- Carries a vacuum capacitor by its driven flange, and is that flange's RF path to the case floor.
- Datum: capacitor axis at the flange face; ahead means away from the capacitor.
- Flange: 73 mm across, four M4 threads on a 40 mm circle, at 45° to the vertical.
- A 6 mm shaft turns on the axis; a 22 mm hub on it begins 7 mm ahead.
- Floor: aluminium, 72 mm below the axis, with M4 bolt holes 18 mm ahead, at 18 and 31 mm to each side.
- A live strap passes 56 mm to the right of the axis; keep 15 mm from it.
- Current 35 A rms at 13.56 MHz, reached with 1 kW into the lowest load, 1 ohm. The capacitor weighs 1.65 kg, is 140 long, and hangs from this piece alone during assembly.
- Dry air up to 50 °C; 200 a year.

At 13.56 MHz current keeps to the surface, so width matters more than thickness. I make the bracket 76 mm wide, which still leaves 18 mm to the live strap. The path of about 90 mm has roughly 1.1 milliohm of skin resistance and loses 1.3 W at 35 A.

Thickness comes from the weight. The hanging capacitor puts 1.65 × 9.81 × 0.07 = 1.1 N m into the plate; at 3 mm that is 10 MPa below the flange screws.

Half-hard copper is laser cut and folded once into an L with a 28 mm foot. The shaft hole is 22 mm, well clear of the 6 mm shaft. The upright ends 27.5 mm above the axis, enough to take all four flange screws. The free corners are rounded to 6 mm. Tin, 8 µm thick, suits the aluminium floor better than bare copper or silver would.

The part in build123d (millimetres):

```python
"""Earth bracket. Origin: the capacitor's axis at the flange face; +Y is up, +Z ahead, +X right as seen from ahead."""

from build123d import *

PANEL_H = 150
PANEL_T = 4
MID = PANEL_H / 2
AXIS_Z = 77
T = 2  # default sheet of folded(); this bracket is THICK, with an inside bend radius to match
WALL_H = 140
FLOOR_Z = MID - WALL_H / 2
CLEAR = {3: 3.4, 4: 4.5, 5: 5.5}
CAP_PCD = 40
C2_D = 55
BRACKET_W, BRACKET_FOOT, FOOT_Y, SHAFT_HOLE = 76, 28, 18, 22
EARTH_FOOT_X = (-31, -18, 18, 31)
THICK = 3
CORNER = 6
UP = Rot()
FRONT = Rot(90, 0, 0)
CAP_HOLES = PolarLocations(CAP_PCD / 2, 4, 135).local_locations


def holes(at, places, d, depth=PANEL_T):
    """Holes at the given places; with `at` = UP these are in the bracket's own coordinates."""
    with Locations(*[at.inverse() * p for p in places]):
        Hole(d / 2, depth)


def folded(plane, width, *corners, t=T, r=None):
    """Sheet folded square along a middle line, with an inside radius of r or one thickness."""
    with BuildPart() as sheet:
        with BuildSketch(plane):
            with BuildLine(mode=Mode.PRIVATE) as middle:
                here, *bends, end = map(Vector, corners)
                for corner, after in zip(bends, [*bends[1:], end]):
                    into, out = (((r or t) + t / 2) * leg.normalized() for leg in (corner - here, after - corner))
                    Line(here, corner - into)
                    here = corner + out
                    TangentArc(corner - into, here, tangent=into)
                Line(here, end)
            for side in (Side.LEFT, Side.RIGHT):
                make_face(middle.wire().offset_2d(t / 2, side=side).edges())
        extrude(amount=width / 2, both=True)
    return sheet.part


height = AXIS_Z - FLOOR_Z
foot_x = EARTH_FOOT_X
foot_hole = CLEAR[4]
t = THICK

with BuildPart() as bracket:
    add(folded(Plane.YZ, BRACKET_W, (C2_D / 2, t / 2), (t / 2 - height, t / 2), (t / 2 - height, BRACKET_FOOT), t=t))
    fillet(bracket.edges().filter_by(Axis.Z).group_by(Axis.Y)[-1] + bracket.edges().filter_by(Axis.Y).group_by(Axis.Z)[-1], CORNER)
    Hole(SHAFT_HOLE / 2, t)
    holes(UP, CAP_HOLES, CLEAR[4])
    holes(UP, [Pos(x, -height, FOOT_Y) * FRONT for x in foot_x], foot_hole)

result = bracket.part
```
